- Carries a phone gimbal's tilt motor on a folding hinge. 100,000 a year, dry use.
- Datum: tilt axis, height 0 at the motor's gap, plus toward the cover.
- Hinge: 4 mm cross pin, 82.5 out at -20, in a fork 10.4 wide with a 6.9 radius pocket; folds 120°. A hexagonal steel cam plate, 9.2 x 1.5, sits 3.1 off the middle and must not turn at 0.8 N·m.
- Motor: enters from the gap; 27 mm flange seats at 8.6, with three 3.4 mm bosses on radius 11.5. Circuit board, 30 mm, at 11.7.
- Short arm turns below: its 12° stop tooth, radius 14 to 15.5, reaches 4.5; travel 340°. Its parking pip, radius 16.6, reaches 2.4; hold it with 0.2 N·m.
- Six 0.7 mm wires run hidden from hinge to board, under a 1.2 mm cover.
- Phone's room: 79 mm round the axis point at -79.7.
- Phone and arms load the hinge with 0.37 N·m.

Wires, board and motor screws all need access from the back, so the arm is an open channel under the cover. It curves round the phone on a 96 mm radius. It is 17.6 mm wide and 8 to 11 deep, with 2.4 mm walls. An open channel twists easily, so four pairs of crossed ribs tie the walls. They stop 1 mm under the cover, and the wires lie on them.

PA6-GF30 is stiff for its weight, and one moulding takes in every seat; two side cores form the flanks, pin hole and cam seat.

The drum has 18 mm radius. A 1.5 mm deck at 8.6 takes the motor's flange from below. An 8° rib meets the tooth: 360 - 12 - 8 = 340°. A finger 4.2 wide and 1.4 thick hangs in the wall and springs over the pip.

The knuckle is 10.3 wide. Its hexagonal seat is 0.09 under the cam plate's size and grips it. A 3.1 mm groove leads the wires round the pin in two rows.

CAD program (build123d, mm):

```python
"""Curved arm."""

import functools
import math
from build123d import *

CUT, KEEP = Mode.SUBTRACT, Mode.INTERSECT
DRAFT = 0.75
WALL = 1.8
PLAY = 0.1  # between mouldings
CRUSH = 0.09  # across moulded crush ribs
HINGE_Z = 16.5
TILT_SLANT = 12  # the tilt axis, off square to the two others
ARM_REACH, ARM_DROP = 82.5, 20  # the hinge from the tilt motor, across and along its axis
FOLD = 120
DRUM_R, DRUM_H, GAP = 18, 15.6, 0.2
RIM, COVER_T = 1.1, 1.2
LIP_H = 1
LEDGE_Z = 7.4
DECK_Z = 8.6
DECK_TOP = 10.1
BOARD_Z = 11.7
MOUNT_R, MOUNT_ANGLES, MOUNT_SCREW, MOUNT_BOSS = 11.5, (60, 180, 300), 1.6, 3.4
LEAD_ANGLE, LEAD_R = 240, 13.2  # where the phase leads come up
STOP_ANGLE = 120
STOP_SPAN = 8
STOP_R = 14.3
STOP_Z = 2.7
CATCH_R, CATCH_T, CATCH_W, CATCH_TIP, CATCH_ROOT, CATCH_ROOM = 16.15, 1.4, 4.2, 1.4, 10.3, 1.2  # the storage catch
CATCH_RAMP = 33
ROOT_X, ROOT_R, ROOT_FLARE = 9, 11, 2.4
HOOK_Y = 15.2
HOOK_W = 4
BASE_R = 13.5
BASE_FLAT = 9.5
MAGNET_D = 12
FORK_W = 10.4
CHEEK_R, OVAL_RUN, OVAL_ANGLE = 8.3, 5, 40
KNUCKLE_R = 6.6
HINGE_PIN = 4
PLATE_AF = 9.2
PLATE_T = 1.5
PLATE_FLOOR = 3.1
GROOVE_W, GROOVE_R, GROOVE_MOUTH = 3.1, 3.3, 3.4  # the wires' way round the pin
GROOVE_BACK, GROOVE_BEND = 4.8, 3  # its floor lies so far under the pin when the arm is folded, after a bend of this radius
ARM_W, ARM_BLEND, ARM_EDGE = 17.6, 14, 1.2
ARM_FLAT, ARM_BENDS = 12, ((50, 15.5), (170, 41))  # its back: flat, then arcs (radius, to the angle)
BELLY_R, BELLY_AT = 96, (13, -92.6)
ARM_COVER_END, ARM_PEG, PEG_D = 77.6, (60, 4.7), 1.9
NIB_Z, NIB_W, NIB_T, NIB_H = 5.5, 6, 1.8, 3.6  # the short arm lies under this mark when it is parked
ARM_WALL, ARM_BRACES, WIRE_WAY = 2.4, ((20.5, 33), (33, 45.5), (45.5, 58), (61.5, 69)), 1


def sin(degrees):
    return math.sin(math.radians(degrees))


def cos(degrees):
    return math.cos(math.radians(degrees))


def tan(degrees):
    return math.tan(math.radians(degrees))


def polar(radius, angle):
    return radius * cos(angle), radius * sin(angle)


ON_Y = Rot(-90, 0, 0)  # z along +y
PIVOT_IN_ARM = Pos(ARM_REACH, 0, -ARM_DROP)
ARM_TURN = 90 + TILT_SLANT
PLATE_IN_ARM = PIVOT_IN_ARM * Pos(0, PLATE_FLOOR, 0) * ON_Y


def outline(*corners):
    """A flat face through corners (x, y) or (x, y, radius)."""
    with BuildSketch() as flat:
        Polygon(*[corner[:2] for corner in corners], align=None)
        for x, y, *radius in corners:
            if radius:
                fillet(flat.vertices().sort_by_distance((x, y, 0))[0], radius[0])
    return flat.sketch


def patch(x0, x1, y0, y1, radius=0):
    with BuildSketch() as flat, Locations(((x0 + x1) / 2, (y0 + y1) / 2)):
        RectangleRounded(abs(x1 - x0), abs(y1 - y0), radius) if radius else Rectangle(abs(x1 - x0), abs(y1 - y0))
    return flat.sketch


def pad(width, height, radius=0, at=(0, 0)):
    return patch(at[0] - width / 2, at[0] + width / 2, at[1] - height / 2, at[1] + height / 2, radius)


def disc(radius, at=(0, 0), flat=None, toward=180):
    """A circle, with a flat at that distance from its centre if one is given."""
    with BuildSketch() as face:
        with Locations(at):
            Circle(radius)
        if flat:
            with Locations(polar(flat + radius, toward)):
                Rectangle(2 * radius, 2 * radius, rotation=toward, mode=CUT)
    return face.sketch


def hexagon(across_flats):
    with BuildSketch() as flat:
        RegularPolygon(across_flats / 2, 6, major_radius=False)
    return flat.sketch


def prism(sketch, z0, z1, taper=0):
    """The sketch from z0 to z1; with a taper it narrows toward z1."""
    way = (0, 0, math.copysign(1, z1 - z0))
    with BuildPart() as solid:
        extrude(Pos(0, 0, z0) * sketch.face(), abs(z1 - z0), dir=way)
        if taper:
            draft([f for f in solid.faces() if abs(f.normal_at().Z) < 0.5], Plane((0, 0, z0), z_dir=way), taper)
    return solid.part


def block(x0, x1, y0, y1, z0, z1, taper=0):
    return prism(patch(x0, x1, y0, y1), z0, z1, taper)


def across(sketch, y0, y1):
    """A side view (x, z), from y0 to y1."""
    return Plane.XZ * prism(sketch, -y0, -y1)


def turned(*corners, arc=360):
    """A body of revolution about z through corners (r, z)."""
    with BuildPart() as solid:
        revolve(Plane.XZ * outline(*corners), Axis.Z, arc)
    return solid.part


def tube(outside, inside, z0, z1):
    return turned((inside / 2, z0), (outside / 2, z0), (outside / 2, z1), (inside / 2, z1))


def rod(diameter, z0, z1, at=(0, 0)):
    return Pos(*at) * tube(diameter, 0, z0, z1)


def post(diameter, z0, z1, at=(0, 0)):
    """A drafted boss or core pin that has this diameter at its tip, z1."""
    return Pos(*at) * turned((0, z0), (diameter / 2 + abs(z1 - z0) * tan(DRAFT), z0), (diameter / 2, z1), (0, z1))


def pilot(diameter, mouth, floor, at=(0, 0)):
    """A hole with a lead-in."""
    way, r = math.copysign(1, floor - mouth), diameter / 2
    return Pos(*at) * turned((0, mouth - way * 0.2), (r + 0.25, mouth - way * 0.2), (r + 0.25, mouth), (r, mouth + way * 0.3), (r, floor), (0, floor))


def peg_hole(mouth, floor, at):
    """A hexagon whose flats crush the round peg."""
    return prism(Pos(*at) * hexagon(PEG_D - CRUSH), mouth + 0.1, floor) + pilot(PEG_D - 0.2, mouth, floor, at)


def keyhole(width, blend, length, inset=0.0):
    """The plan of a link: a motor drum that flows into an arm along x."""
    r, half, flare = DRUM_R - inset, width / 2 - inset, blend + inset
    reach, share = math.sqrt((r + flare) ** 2 - (half + flare) ** 2), r / (r + flare)
    x, y = reach * share, (half + flare) * share
    with BuildSketch() as plan:
        with BuildLine():
            ThreePointArc((x, y), (-r, 0), (x, -y))
            TangentArc((reach, -half), (x, -y), tangent=(-1, 0))
            Polyline((reach, -half), (length, -half), (length, half), (reach, half))
            TangentArc((reach, half), (x, y), tangent=(-1, 0))
        make_face()
    return plan.sketch


def side_edges(solid, facing):
    """The edges between a link's side walls and its faces that look up (1) or down (-1)."""
    ends = [f for f in solid.faces() if f.normal_at().Z * facing > 0.3]
    walls = [f for f in solid.faces() if abs(f.normal_at().Z) < 0.01 and f.normal_at().X < 0.99]
    return [e for f in ends for e in f.edges() if any(e.is_same(other) for wall in walls for other in wall.edges())]


def braces(bays, width, wall, top, bottom):
    """Crossed ribs from wall to wall, which keep an open arm from twisting."""
    ribs, span = [], width - 2 * wall
    for x0, x1 in bays:
        length, angle = math.hypot(x1 - x0, span), math.degrees(math.atan2(span, x1 - x0))
        ribs += [Pos((x0 + x1) / 2, 0) * Rot(0, 0, side * angle) * prism(pad(length + 1, 0.55 * wall), top, bottom, -0.55) for side in (1, -1)]
    return ribs


def catch_finger():
    """The storage catch. It hangs in the drum's wall; the rotor side's pip bends it aside with 10 N, which takes 0.2 N m."""
    face, back, half, ramp = CATCH_R - 0.08, CATCH_R + CATCH_T, CATCH_W / 2, 0.65
    flat = half - ramp / tan(CATCH_RAMP)
    return prism(outline((face, -flat), (face + ramp, -half), (back, -half), (back, half), (face + ramp, half), (face, flat)), CATCH_ROOT + 0.1, CATCH_TIP, 0.55)


def catch_box(margin, z0, z1, taper):
    """So far round the finger."""
    return block(CATCH_R - margin, CATCH_R + CATCH_T + margin, -CATCH_W / 2 - margin, CATCH_W / 2 + margin, z0, z1, taper)


def catch_housing(floor):
    return catch_box(2 * CATCH_ROOM, floor, CATCH_ROOT + CATCH_ROOM, DRAFT)


def root_blend(under):
    """Between a drum and the underside of its arm, which lies at that height. It is full enough to cover the catch's pocket."""
    return Pos(ROOT_X, 0) * turned((0, GAP), (ROOT_R, GAP), (ROOT_R + 0.1, under - ROOT_FLARE), (ROOT_R + ROOT_FLARE / 2, under + ARM_EDGE), (0, under + ARM_EDGE))


@functools.cache
def stator_room():
    """What a drum leaves free for the motor, its screws, its leads, the cover's hooks and the catch."""
    inner = DRUM_R - 1.6
    with BuildPart() as room:
        add(turned((0, -1), (DRUM_R - 1, -1), (DRUM_R - 1, LIP_H + GAP), (DRUM_R - 1.1, STOP_Z), (inner, STOP_Z + 0.5), (inner - 0.1, LEDGE_Z), (0, LEDGE_Z)))
        add(Rot(0, 0, STOP_ANGLE - STOP_SPAN / 2) * turned((STOP_R + 0.1, STOP_Z), (inner + 0.8, STOP_Z), (inner + 0.8, DECK_Z), (STOP_R, DECK_Z), arc=STOP_SPAN), mode=CUT)
        add(prism(disc(BASE_R + 0.3, flat=BASE_FLAT + 0.3, toward=LEAD_ANGLE), LEDGE_Z - 0.1, DECK_Z, 10))
        add(rod(MAGNET_D + 1.2, LEDGE_Z, DECK_TOP + 0.1))
        for angle in MOUNT_ANGLES:
            add(rod(MOUNT_SCREW + 0.2, LEDGE_Z, BOARD_Z + 0.1, polar(MOUNT_R, angle)))
            add(post(MOUNT_BOSS + 2 * PLAY, DECK_Z - 0.1, DECK_TOP, polar(MOUNT_R, angle)))
        for side in (1, -1):
            add(block(-HOOK_W / 2 - 0.3, HOOK_W / 2 + 0.3, side * (BASE_R - 0.8), side * (HOOK_Y + 0.05), LEDGE_Z - 0.1, DECK_TOP + 0.1))
        add(Rot(0, 0, LEAD_ANGLE) * prism(pad(3.4, 4.6, 1, (LEAD_R - 0.2, 0)), LEDGE_Z - 0.1, DECK_TOP + 0.1))
        add(catch_box(CATCH_ROOM, -1, CATCH_ROOT, 0.55))
        add(catch_finger(), mode=CUT)
    return room.part


def board_room(width, blend, length):
    """The pocket under a drum's cover, round the bosses of the motor board."""
    with BuildPart() as room:
        add(prism(keyhole(width, blend, length, WALL - 0.1), DRUM_H + 1, DECK_TOP, DRAFT))
        for angle in MOUNT_ANGLES:
            add(Pos(*polar(MOUNT_R, angle)) * turned((0, DECK_TOP - 1), (3, DECK_TOP - 1), (2.9, DECK_TOP + 0.7), (2, BOARD_Z), (0, BOARD_Z)), mode=CUT)
    return room.part


def drum_wall():
    """The wall between a drum's motor and the wire channel of its arm."""
    return post(2 * DRUM_R, -45, DECK_TOP)


def oval(radius):
    """The shape of the hinge's cheeks and trims, round the pin and toward the cap."""
    with BuildSketch() as flat, Locations(polar(-OVAL_RUN / 2, OVAL_ANGLE)):
        SlotCenterToCenter(OVAL_RUN, 2 * radius, rotation=OVAL_ANGLE)
    return flat.sketch


def arm_side(under):
    """All that lies so far under the curved arm's back, seen from the side."""
    with BuildSketch() as side:
        with BuildLine():
            end, turn = Vector(ARM_FLAT, DRUM_H - under), 0
            Line((-30, end.Y), end)
            for radius, angle in ARM_BENDS:
                end, turn = JernArc(end, polar(1, -turn), radius - under, turn - angle) @ 1, angle
            Polyline(end, (end.X, -60), (-30, -60), (-30, DRUM_H - under))
        make_face()
    return side.sketch


def arm_layer(top, bottom):
    return across(arm_side(top) - arm_side(bottom), -DRUM_R - 1, DRUM_R + 1)


def belly(above=0.0):
    x, z = BELLY_AT
    return across(disc(BELLY_R + above, BELLY_AT) + patch(-40, x, z, z + BELLY_R + above), -DRUM_R - 2, DRUM_R + 2)


TONGUE = (-FORK_W / 2, FORK_W / 2 - PLAY)  # the springs press it on the left cheek


def cheek_room(y0, y1):
    return PIVOT_IN_ARM * across(disc(CHEEK_R + 0.4) + Rot(0, 0, ARM_TURN - FOLD) * oval(CHEEK_R), y0, y1)


def wire_groove():
    """Leads the wires round the hinge pin, inside the knuckle. It runs on behind the pin, so that they lie free over the fork's floor at every angle of the fold."""
    lean, half = FOLD - ARM_TURN, GROOVE_W / 2
    bend, run_out = [(x, -(GROOVE_BACK + x * sin(lean)) / cos(lean)) for x in (GROOVE_R - 0.15, -7)]
    groove = outline((-5.6, GROOVE_MOUTH), (-GROOVE_R + 0.3, 0.8), (0, 0), (GROOVE_R - 0.05, 0), (*bend, GROOVE_BEND), run_out, (-7, -9), (9, -9), (9, 14), (-7, 14), (-7, GROOVE_MOUTH)) - disc(GROOVE_R)
    flanks = block(-12, 12, -half, half, 0, 15, -DRAFT) + block(-12, 12, -half, half, 0, -10, -DRAFT)
    return PIVOT_IN_ARM * (across(groove, -GROOVE_W, GROOVE_W) & flanks)


def plate_seat():
    """Its floor end grips the detent plate; its mouth leads the plate in."""
    seat = hexagon(PLATE_AF - CRUSH)
    return PLATE_IN_ARM * (prism(seat, 0, PLATE_T) + prism(seat, PLATE_T, PLATE_T + 1, -20))


def belly_z(x):
    return BELLY_AT[1] + math.sqrt(BELLY_R**2 - (x - BELLY_AT[0]) ** 2)


def arm_peg_top():
    return belly_z(ARM_PEG[0]) + 4.9


with BuildPart() as arm:
    add(prism(keyhole(ARM_W, ARM_BLEND, ARM_REACH), -40, 20))
    add(across(arm_side(0), -DRUM_R - 1, DRUM_R + 1), mode=KEEP)
    add(belly(), mode=CUT)
    fillet(side_edges(arm.part, -1), ARM_EDGE)
    fillet(side_edges(arm.part, 1), RIM - 0.4)
    add(rod(2 * DRUM_R, GAP, DECK_Z))
    add(root_blend(belly_z(DRUM_R)))
    add(Pos(0, 0, NIB_Z) * prism(patch(-DRUM_R - NIB_H, -DRUM_R + 1.5, -NIB_W / 2, NIB_W / 2, 1), -NIB_T / 2, NIB_T / 2))
    # the shoulders clear the cheeks, and meet them when folded
    for y, far in zip(TONGUE, (-ARM_W, ARM_W)):
        add(cheek_room(y, far), mode=CUT)
    add(PIVOT_IN_ARM * Rot(0, FOLD - ARM_TURN, 0) * block(-14, 12, -ARM_W, ARM_W, DRUM_H - HINGE_Z + 0.15, -12), mode=CUT)
    left, right = TONGUE
    add(PIVOT_IN_ARM * ON_Y * turned((0, left), (KNUCKLE_R - 0.4, left), (KNUCKLE_R, left + 0.5), (KNUCKLE_R, right - 0.5), (KNUCKLE_R - 0.4, right), (0, right)))
    # seat of the cover, room of the board, wire channel
    add(prism(keyhole(ARM_W, ARM_BLEND, ARM_COVER_END + PLAY, RIM), -40, 20) - across(arm_side(COVER_T), -20, 20), mode=CUT)
    add(board_room(ARM_W, ARM_BLEND, 30), mode=CUT)
    channel = block(10, ARM_REACH - 14, ARM_WALL - ARM_W / 2, ARM_W / 2 - ARM_WALL, DRUM_H, -25, DRAFT) + block(60, ARM_REACH - 5.5, 1.6 - FORK_W / 2, FORK_W / 2 - 1.6, 5, GROOVE_MOUTH - ARM_DROP, DRAFT)
    peg_z = arm_peg_top()
    add(channel - belly(ARM_WALL) - drum_wall() - [prism(pad(4.6, 6, 2.2, (ARM_PEG[0], side * (ARM_PEG[1] + 0.7))), -15, peg_z, DRAFT) for side in (1, -1)], mode=CUT)
    for bay in ARM_BRACES:
        add([rib & (arm_layer(COVER_T + WIRE_WAY, 20) - belly(WALL / 2)) for rib in braces([bay], ARM_W, ARM_WALL, belly_z(bay[0]) + 9, -25)])
    add(catch_housing(belly_z(DRUM_R) + 1))
    for side in (1, -1):
        add(peg_hole(peg_z, peg_z - 3.4, (ARM_PEG[0], side * ARM_PEG[1])), mode=CUT)
    add(wire_groove(), mode=CUT)
    add(stator_room(), mode=CUT)
    # pin and detent plate
    add(PIVOT_IN_ARM * across(disc(HINGE_PIN / 2 + 0.05), -ARM_W, ARM_W), mode=CUT)
    add(plate_seat(), mode=CUT)

result = arm.part
```
